Cables and hoses run along the bottom of a wafer grinder in trays, five to a machine and 300 a year, each loaded with up to 10 kg of lines that have to be tied down so they can't creep into moving parts. Three trays are welded to a flat steel floor and meet at right angles, end to side, so lines must be able to turn off at their ends. To leave room for ties, the floor has openings under them, 30 mm along the tray and 116 mm across, centred 65, 195 and 335 mm to either side of each tray's middle. Two trays lie end to end through a hollow cast-iron bed 1135 mm long, in openings through its end walls and a rib between them, each 200 mm wide and 127 mm high with 30 mm corner radii, level with their sills. Measured along the centre line from a tray's middle, each of these two has one M6 thread under it, at 335 mm in one and 195 mm in the other, and drips of water are possible.

One shape for all five places keeps this to a single blank: 1.5 mm DC01, laser cut and folded. The two for the bed are then painted; the three for the floor are welded on bare and painted with it.

Each opening's flat sill is 200 − 2 × 30 = 140 mm wide, and that sets the tray's width. At 700 mm long, two trays reach through the 1135 mm bed and stand out at both ends.

The side walls are 50 mm high but only 400 mm long. The last 150 mm at each end is bare floor, a little more than the width of the tray that joins there, so lines can turn off without climbing over an edge.

Thirty slots, in six rows of five, take cable ties round the bridges between them, with a row every 130 to 140 mm. They are 20 × 6.6 mm, so the middle slots also pass an M6 screw. Rows at 195 and 335 mm from the middle meet both threads, and no separate mounting holes are needed.

CAD program (build123d, mm):

```python
"""Floor tray."""

import math
from build123d import *

X, Y, Z = Vector(1, 0, 0), Vector(0, 1, 0), Vector(0, 0, 1)
CUT = Mode.SUBTRACT


def span(size, middle=0):
    return middle - size / 2, middle + size / 2


def grid(xs, ys, zs):
    """Every combination of the coordinates; each is a number or several."""
    xs, ys, zs = (v if isinstance(v, (tuple, list)) else [v] for v in (xs, ys, zs))
    return [(x, y, z) for x in xs for y in ys for z in zs]


CLEAR = {2: 2.4, 3: 3.4, 4: 4.5, 5: 5.5, 6: 6.6, 8: 9, 10: 11, 12: 13.5, 16: 17.5}
SKIN = 1.5  # thickness of the sheet
BEND = 2 * SKIN  # outside radius of a fold
RELIEF = 0.5
TRAY, TRAY_WALL_L, TIE_SLOT = (700, 140, 50), 400, (20, CLEAR[6])  # the walls stop short of the ends, where lines turn off
TRAY_STATIONS, TRAY_SLOT_PITCH = (-335, -195, -65, 65, 195, 335), 24
SKETCH_PLANE = {"x": Plane.YZ, "y": Plane.XZ, "z": Plane.XY}  # sketch coordinates: (y, z), (x, z), (x, y)
ALONG = {"x": X, "y": Y, "z": Z}


def pad(face, axis, ends, mode=Mode.ADD):
    """Extrudes a sketch between two coordinates on an axis."""
    extrude(Pos(ALONG[axis] * min(ends)) * (SKETCH_PLANE[axis] * face), abs(ends[1] - ends[0]), dir=ALONG[axis], mode=mode)


def outline(points, r=0):
    with BuildSketch(mode=Mode.PRIVATE) as sketch:
        Polygon(*points, align=None)
        if r:
            fillet(sketch.vertices(), r)
    return sketch.sketch


def oblong(us, vs, r=0):
    return outline([(min(us), min(vs)), (max(us), min(vs)), (max(us), max(vs)), (min(us), max(vs))], r)


def block(xs, ys, zs, mode=Mode.ADD, r=0, axis="z"):
    """A box between coordinates; r rounds the edges that run along the axis."""
    us, vs, ends = {"x": (ys, zs, xs), "y": (xs, zs, ys), "z": (xs, ys, zs)}[axis]
    pad(oblong(us, vs, r), axis, ends, mode)


def folded(corners, t, axis, ends, radii=None):
    """A bent sheet section. The corners lie on one face, the metal to their left; bends have an inside radius of t unless radii names them."""
    points = [Vector(*c) for c in corners]
    ways = [(b - a).normalized() for a, b in zip(points, points[1:])]
    edges, tips = [], []
    for offset in (0, t):
        start = last = points[0] + Z.cross(ways[0]) * offset
        for k, (a, b) in enumerate(zip(ways, ways[1:]), 1):
            turn = math.atan2(a.cross(b).Z, a.dot(b))
            hand, inside = math.copysign(1, turn), (radii or {}).get(k, t)
            radius = inside + t * (hand > 0)
            centre = points[k] - a * radius * math.tan(abs(turn) / 2) + Z.cross(a) * hand * radius
            arc = [centre - Z.cross(w) * (hand * radius - offset) for w in (a, (a + b).normalized(), b)]
            edges += [Edge.make_line(last, arc[0]), Edge.make_three_point_arc(*arc)]
            last = arc[2]
        tips.append((start, points[-1] + Z.cross(ways[-1]) * offset))
        edges.append(Edge.make_line(last, tips[-1][1]))
    pad(Face(Wire(edges + [Edge.make_line(a, b) for a, b in zip(*tips)])), axis, ends)


def tie_slots(points, axis, ends, size=TIE_SLOT):
    with BuildSketch(mode=Mode.PRIVATE) as slots:
        with Locations(*[p[:2] for p in points]):
            SlotOverall(*size)
    pad(slots.sketch, axis, ends, CUT)


def channel(length, width, high, back):
    folded([(-width / 2, back), (-width / 2, 0), (width / 2, 0), (width / 2, high)], SKIN, "x", span(length))


length, width, high = TRAY
with BuildPart() as sheet:
    channel(TRAY_WALL_L, width, high, high)
    block(span(length), span(width - 2 * (BEND + RELIEF)), (0, SKIN), r=5)
    tie_slots(grid(TRAY_STATIONS, [k * TRAY_SLOT_PITCH for k in range(-2, 3)], 0), "z", (0, SKIN))

result = sheet.part
```
